Rear cover behind a serving robot's screen head. Datum: the head's flat back, which leans back 15 degrees; heights run up it from the chin.

- Below: a white top surface meets the back at 85 mm and runs rearward, rising 7 degrees from square. On its middle line, 70 mm behind the back, the scar of its moulding gate needs 0.9 mm of room.
- Two spacers with M4 threads end 68 mm behind the back, at x ±32, height 126.
- Emergency stop at height 126 and release button at 168, both on the middle line and facing rearward; M16 panel units, up to 26 mm deep.
- Ceiling camera: lens 14 mm across, tip 36 mm behind the back at height 260, looking plumb up through a disc 28 mm across and 1 mm thick.
- Air slots in the head's back start 54 mm from the middle, at heights 243 to 255; keep them open.
- The bracket inside is 80 mm wide.

People strike the stop with 150 N. 3,000 a year.

A hand will hit this cover hard, so the blow should reach metal by a short way. The rear wall is 2.5 mm thick and its inner face lies 68 mm behind the head, right on the two spacers, which take up the 150 N 32 mm to each side of the button.

It is moulded in PC-ABS, tough enough for knocks, and drawn backward; the flanks close in by 1 degree toward the rear for release. The column is 93 mm wide at the head, leaving room for the 80 mm bracket, and gives both buttons a flat face with 16.4 mm holes.

The camera needs depth higher up, so a crown reaches 84 mm behind the head. It is at most 98 mm wide, and 97.2 mm at the height of the air slots, which stays 5.4 mm clear of them on each side. A slide in the mould forms the window's seat, with a 20 mm opening over the lens.

At the bottom the wall flares by about 4 mm into the white surface, with a 0.3 mm gap. A notch in the rear wall's foot gives the gate's scar its 0.9 mm.

The part in CadQuery (millimetres):

```python
"""Neck, where it stands in the robot: x across, y rearward, z up from the floor.
HEAD has its origin at the chin on the head's front, 62 before the flat back. The yoke is the white part below."""

import math
import cadquery as cq

SIDES = (1, -1)
PANEL_HOLE = 16  # M16 x 1 buttons
WALL, GAP = 2.5, 0.3  # mouldings and their seams
LEAN, PORTAL_Y = 8, -45
YOKE_W = 1145
YOKE_GATE = (0, 36, YOKE_W)  # under the neck's foot
HEAD_TILT, HEAD_Y, HEAD_Z = 15, -2, 1073
HEAD_D = 62
NECK_B, NECK_N, CROWN_B, CROWN_N, NECK_Z = 94, 132.5, 100, 146, 1305
NECK_FLARE = [(0, 4), (1, 3.8), (2.4, 1.9), (4.6, 0.6), (8, -0.2)]  # the blend at its foot: height, width
STOP_UP = 126
RELEASE_UP = 168  # held in, this button frees the wheels for pushing
NECK_SCREW = (32, STOP_UP)  # their spacers take the blow on the stop button
SKY_EYE_Y = 160
PORTAL = cq.Location((0, PORTAL_Y, 0), (1, 0, 0), -LEAN)
HEAD = cq.Location((0, HEAD_Y, HEAD_Z), (1, 0, 0), -HEAD_TILT)
SKY_WINDOW = cq.Location((0, SKY_EYE_Y, NECK_Z - 2.3), (1, 0, 0), -1.5)


def tan(degrees):
    return math.tan(math.radians(degrees))


def spot(frame, *point):
    return (frame * cq.Location(cq.Vector(*point))).toTuple()[0]


def both_sides(half):
    return [*half, *((-p[0], *p[1:]) for p in reversed(half))]


def turning(corners):
    return math.copysign(1, sum(a[0] * b[1] - a[1] * b[0] for a, b in zip(corners, [*corners[1:], corners[0]])))


def shifted(before, corner, after, by):
    """The corner after both its sides have moved to their left."""
    a, b = ((cq.Vector(*q[:2]) - cq.Vector(*p[:2])).normalized() for p, q in ((before, corner), (corner, after)))
    move = cq.Vector(-a.y - b.y, a.x + b.x) * (by / (1 + a.dot(b)))
    radius = max(corner[2] - by * math.copysign(1, a.cross(b).z), 0.4) if corner[2:] and corner[2] else 0
    return corner[0] + move.x, corner[1] + move.y, radius


def inset(corners, by):
    return [shifted(corners[k - 1], p, corners[(k + 1) % len(corners)], by * turning(corners)) for k, p in enumerate(corners)]


def outline(workplane, corners):
    """A closed wire through corners (u, v) or (u, v, radius), the first of them sharp."""
    wire = workplane.moveTo(*corners[0][:2])
    for before, corner, after in zip(corners, corners[1:], [*corners[2:], corners[0]]):
        if corner[2:] and corner[2]:
            p = cq.Vector(*corner[:2])
            a, b = ((cq.Vector(*q[:2]) - p).normalized() for q in (before, after))
            reach = corner[2] / math.tan(a.getAngle(b) / 2)
            start, end = p + a * reach, p + b * reach
            wire = wire.lineTo(start.x, start.y).tangentArcPoint((end.x, end.y), relative=False)
        else:
            wire = wire.lineTo(*corner[:2])
    return wire.close()


def across(corners):
    """A side outline (y, z), through the whole robot."""
    return outline(cq.Workplane("YZ", origin=(-350, 0, 0)), corners).extrude(700)


def on_yoke(n):
    """Where a depth behind the head's face meets the yoke's top, as (y, z)."""
    low, high = (spot(PORTAL.inverse * HEAD, 0, n, h)[2] for h in (0, 100))
    return spot(HEAD, 0, n, 100 * (YOKE_W + GAP - low) / (high - low))[1:]


def neck_limit():
    """What the head's back and the yoke's top leave free."""
    return across([spot(HEAD, 0, HEAD_D + 0.5, 400)[1:], on_yoke(HEAD_D + 0.5), on_yoke(300), spot(HEAD, 0, 300, 400)[1:]])


def neck_block(profile, width, wall):
    """A side outline between two flanks that close in toward the back."""
    flanks = (
        cq.Workplane("XY", origin=(0, 0, 1000))
        .polyline(both_sides([(width / 2 - wall, 40), (width / 2 - wall - 200 * tan(1), 240)]))
        .close()
        .extrude(400)
    )
    return (
        across(inset(profile, wall))
        .intersect(flanks)
        .faces()
        .filter(lambda f: abs(f.normalAt().x) > 0.9)
        .edges()
        .filter(lambda e: e.Center().y > 70 and e.Center().z > 1100)
        .fillet(7 - wall)
    )


def neck_body(wall=0):
    """A column, and on it the wider crown with its slanting crease and bevelled shoulders."""
    side = lambda n, h, radius=0: (*spot(HEAD, 0, n, h)[1:], radius)
    crown, half = side(CROWN_N, 277, 9), CROWN_B / 2
    column = neck_block([(60, 1080), side(NECK_N, 40), side(NECK_N, 240, 9), (60, 1270)], NECK_B, wall)
    top = neck_block([side(35, 100), side(CROWN_N, 215, 12), crown, (60, crown[1] + (crown[0] - 60) * tan(1.5))], CROWN_B, wall)
    shoulders = inset(both_sides([(half + 10, 1000), (half + 10, NECK_Z - 20), (half - 20, NECK_Z + 10)]), wall)
    sections = [
        outline(cq.Workplane("XZ", origin=(0, y, 0)), corners).val()
        for y, corners in ((40, shoulders), (240, inset(shoulders, 200 * tan(1.5))))
    ]
    return column.union(top).intersect(cq.Workplane(obj=cq.Solid.makeLoft(sections, True)))


def neck_foot():
    """The blend from the column's flanks and back into the yoke's top."""
    (front, _), (rear, z) = on_yoke(HEAD_D - 10), on_yoke(NECK_N)
    v = spot(PORTAL.inverse, 0, rear, z)[1]
    half = lambda y: NECK_B / 2 - (y - 40) * tan(1)
    sections = []
    for rise, flare in NECK_FLARE:
        level = cq.Workplane(cq.Plane(PORTAL * cq.Location(cq.Vector(0, 0, YOKE_W + rise))))
        corners = both_sides([(half(front), v + front - rear), (half(rear), v + rise * tan(HEAD_TILT - LEAN), 7)])
        sections.append(outline(level, inset(corners, -flare)).val())
    return cq.Workplane(obj=cq.Solid.makeLoft(sections, True))


def neck_screws():
    return [(s * NECK_SCREW[0], NECK_SCREW[1]) for s in SIDES]


def sky_opening():
    """The seat of the ceiling camera's window."""
    window = cq.Plane(SKY_WINDOW)
    seat = cq.Workplane(window).circle(14.2).extrude(4)
    return seat.union(cq.Workplane(window).circle(10).extrude(-1.5))


neck = neck_body().union(neck_foot()).cut(neck_body(WALL)).intersect(neck_limit())
neck = neck.cut(sky_opening())

# clears the scar of the yoke cover's gate
gate = cq.Plane(PORTAL * cq.Location(cq.Vector(*YOKE_GATE)))
neck = neck.cut(cq.Workplane(gate).polyline(both_sides([(5, -8), (4, 8)])).close().extrude(0.9))

for d, points in ((PANEL_HOLE + 0.4, [(0, STOP_UP), (0, RELEASE_UP)]), (5.2, neck_screws())):
    for x, h in points:
        place = cq.Workplane("XZ", origin=spot(HEAD, x, NECK_N - WALL / 2, h))
        neck = neck.cut(place.workplane(offset=-5).circle(d / 2).extrude(10))

result = neck
```
